Pivot for the push rod of a palletizing robot. Everything is measured along the pin from the middle of the rod's eye.

- The eye has an Ø25 bore and reaches from -16 to +16 mm.
- On each side stands a 6005 ball bearing, 25 mm bore and 12 mm wide, already pressed into a fork. The outer faces of the inner rings are at -28 and +28 mm, and the rings are Ø32 outside.
- Eye and inner rings must be clamped into one stack that turns together.
- A cover on each side leaves 6 mm beyond the bearing, within Ø41.
- Radial force: 9.7 kN, reversing.
- Fitters must be able to push it in and draw it out by hand, without loading the balls.
- Yearly need: 600.

Hand fitting rules out a press fit, so the play has to be taken up by clamping. The pin is ground to Ø24.98, slides through bearings and eye, and stops against a head of Ø31.5 × 4 mm. The head bears on the inner ring alone and fits under the cover.

The far end has an M8 thread, 17 mm long, for one screw and a washer. From head to end the pin measures 55.5 mm against a stack of 56, so the washer pulls on the rings and not on the pin.

Each bearing takes 4.85 kN, centred 22 mm from the middle, and the eye spreads the load between them. That bends the pin with 4,850 × 14 = 68 N m, or 44 MPa at Ø25. Quenched and tempered 42CrMo4 has ample strength for a load that reverses. I turn it from bar, tap it, grind the seat and blacken it.

The part in CadQuery (millimetres):

```python
"""Push pin."""

import math
import cadquery as cq

PITCH = {3: 0.5, 4: 0.7, 5: 0.8, 6: 1, 8: 1.25, 10: 1.5, 12: 1.75}
LEAD_IN = 0.5
DRILL_POINT = 140
PLAY = 0.04

B6005_BORE, B6005_WIDTH = 25, 12
PUSH_BEARING_Y = 16  # from a fork's middle to each of its bearings
PUSH_PIN_D, PUSH_COLLAR, PUSH_STACK = B6005_BORE - PLAY / 2, 31.5, PUSH_BEARING_Y + B6005_WIDTH
PUSH_PIN_END = 0.5 - PUSH_STACK


def tapped(z, m, length):
    """The tool for a tapped blind hole that runs up from z."""
    core = round(m - PITCH[m] + 0.01, 1)
    depth = length + 3 * PITCH[m]
    point = core / 2 / math.tan(math.radians(DRILL_POINT / 2))
    return (
        cq.Workplane("XZ")
        .polyline([
            (0, z - 1),
            (m / 2, z - 1),
            (m / 2, z + length),
            (core / 2, z + length),
            (core / 2, z + depth),
            (0, z + depth + point),
        ])
        .close()
        .revolve(360, (0, 0, 0), (0, 1, 0))
    )


def make_push_pin():
    shank = (
        cq.Workplane("XY", origin=(0, 0, PUSH_PIN_END))
        .circle(PUSH_PIN_D / 2)
        .extrude(PUSH_STACK - PUSH_PIN_END)
        .faces("<Z").edges().chamfer(LEAD_IN)
    )
    collar = (
        cq.Workplane("XY", origin=(0, 0, PUSH_STACK))
        .circle(PUSH_COLLAR / 2)
        .extrude(4)
        .edges("%CIRCLE").chamfer(LEAD_IN)
    )
    return shank.union(collar).cut(tapped(PUSH_PIN_END, 8, 17))


result = make_push_pin()
```
